This part gives a test dummy's upper arm its body shape, so that a sleeve and a strap sit as on a person. All distances are down the arm from the shoulder's centre.

A metal bar, 25 mm wide and 12 mm thick, runs along the arm's axis and carries the arm. It has an M5 thread through its thickness at 160 mm, reached from one side. The elbow pin is at 280 mm, with a forearm hub of 22 mm radius round it. The forearm folds by 90° toward the arm's outer side. Keep 60 mm clear round the shoulder's centre.

The arm measures 83 × 92 mm at 85 mm, 98 × 98 at 170 and 86 × 84 at the elbow. An inflated cushion presses on the inner side with 50 N at 143 mm, and a 2.4 kg test weight is strapped on at 224 mm. We need 40 a year.

The bar carries the arm, so this only has to hold its shape under a strap and 50 N. I make it a hollow PA12 shell with a 2 mm wall, sintered, because the form is free and 40 a year don't justify a mould.

It runs from 66 to 256 mm, which leaves 2 mm to the elbow's hub. A 4 mm bulkhead at each end has a slot of 25.6 × 12.5 mm, so the shell slides up over the bar from the elbow and is held square at two places far apart. One M5 screw then fixes it. Its boss is 16 mm wide and puts 6 mm of nylon under the head.

The outer lower corner is cut off at 45°, starting 22 mm from the axis. That is this side's half of the 90° bend. The cut also opens the hollow, so loose powder can come out.

The model, in build123d:

```python
"""Upper arm shell."""

import math
from functools import cache
from build123d import *

ARM = [  # z from the shoulder's centre with the arm straight; to the outer side, to the inner side, half depth
    (-530, 19, 31, 23),
    (-480, 25, 35, 28),
    (-450, 31, 38, 32),
    (-400, 37, 42, 38),
    (-330, 44, 46, 43),
    (-280, 43, 43, 42),
    (-230, 46, 45, 45),
    (-170, 52, 46, 49),
    (-145, 53, 43.5, 49),
    (-120, 53, 41, 49),
    (-85, 51, 32, 46),
    (-55, 42, 20, 36),
]
AROUND = 48  # points round a section
ARM_WALL = 2
BULKHEAD = 4
UPPER_ARM = 280
BEND_MOST = 90
BAR_W = 25
BAR_T = 12
BAR_SCREW_Z = -160
SHELL_FROM = 66
HUB_R = 22


def block(x0, x1, y0, y1, z0, z1):
    return Solid.make_box(abs(x1 - x0), abs(y1 - y0), abs(z1 - z0), Plane((min(x0, x1), min(y0, y1), min(z0, z1))))


def rod(d, start, end):
    start, end = Vector(start), Vector(end)
    return Solid.make_cylinder(d / 2, (end - start).length, Plane(start, z_dir=end - start))


@cache
def even(rows, count):
    """Rows at even steps, on curves that pass through the given ones and never overshoot them."""
    steps = [math.hypot(b[0] - a[0], b[1] - a[1]) for a, b in zip(rows, rows[1:])]
    rates = [[(v - u) / h for u, v in zip(a, b)] for a, b, h in zip(rows, rows[1:], steps)]
    slopes = [rates[0], *([2 * p * q / (p + q) if p * q > 0 else 0 for p, q in zip(a, b)] for a, b in zip(rates, rates[1:])), rates[-1]]
    out = []
    for i in range(count):
        s, k = i * sum(steps) / (count - 1), 0
        while k < len(steps) - 1 and s > steps[k]:
            s, k = s - steps[k], k + 1
        t, h = s / steps[k], steps[k]
        out.append([(1 + 2 * t) * (1 - t) ** 2 * a + t * (1 - t) ** 2 * h * p + t * t * (3 - 2 * t) * b + t * t * (t - 1) * h * q
                    for a, b, p, q in zip(rows[k], rows[k + 1], slopes[k], slopes[k + 1])])
    return out


def turns(count=AROUND):
    return [math.radians(70 + 360 * k / count) for k in range(count)]


def oval(z, x0, x1, y0, y1, front=2, back=2, count=AROUND):
    """Points round a level section; a fullness of 2 is an ellipse."""
    points = []
    for t in turns(count):
        c, s = math.cos(t), math.sin(t)
        n = (front + back) / 2 + (back - front) / 2 * s
        r = (abs(c) ** n + abs(s) ** n) ** (-1 / n)
        points.append(Vector((x0 + x1 + (x1 - x0) * r * c) / 2, (y0 + y1 + (y1 - y0) * r * s) / 2, z))
    return points


def arm_ring(row, grow=0, count=AROUND):
    z, outer, inner, half = row
    return oval(z, -inner - grow, outer + grow, -half - grow, half + grow, count=count)


def grown(rings, height):
    """The rings moved outward, square to their surface; the first and the last stay flat."""
    out = []
    for i, ring in enumerate(rings):
        flat = (ring[AROUND // 3] - ring[0]).cross(ring[2 * AROUND // 3] - ring[0])
        along = [rings[i + 1][k] - rings[i - 1][k] if 0 < i < len(rings) - 1 else flat for k in range(AROUND)]
        out.append([p + (ring[(k + 1) % AROUND] - ring[k - 1]).cross(along[k]).normalized() * height for k, p in enumerate(ring)])
    return out


def closed(ring):
    return Wire([Edge.make_spline(ring, periodic=True, parameters=list(range(len(ring) + 1)))])


def lofted(rings, height):
    return Solid.make_loft([closed(ring) for ring in grown(rings, height)])


@cache
def arm(height):
    """The straight arm's form, hanging from the shoulder's centre, with its outer side toward +X."""
    return lofted([arm_ring(row) for row in even(tuple(ARM), 26)], height)


NOTCH_AT = Pos(-2, 0, -UPPER_ARM) * Rot(0, BEND_MOST / 2, 0)


def elbow_notch():
    """The wedge that the elbow closes when it bends."""
    return NOTCH_AT * block(0, 100, -60, 60, 0, 100)


low = HUB_R + 2 - UPPER_ARM
with BuildPart() as part:
    add(arm(0))
    add(block(-70, 70, -70, 70, low, -SHELL_FROM), mode=Mode.INTERSECT)
    add(arm(-ARM_WALL) & block(-70, 70, -70, 70, low + BULKHEAD, -SHELL_FROM - BULKHEAD), mode=Mode.SUBTRACT)
    add(elbow_notch(), mode=Mode.SUBTRACT)
    add(rod(16, (0, -BAR_T / 2, BAR_SCREW_Z), (0, -60, BAR_SCREW_Z)) & arm(-ARM_WALL / 2))
    add([rod(5.5, (0, 0, BAR_SCREW_Z), (0, -60, BAR_SCREW_Z)), rod(10, (0, -BAR_T / 2 - 6, BAR_SCREW_Z), (0, -60, BAR_SCREW_Z))], mode=Mode.SUBTRACT)
    add(block(-BAR_W / 2 - 0.3, BAR_W / 2 + 0.3, -BAR_T / 2, BAR_T / 2 + 0.5, -UPPER_ARM, 0), mode=Mode.SUBTRACT)

result = part.part
```
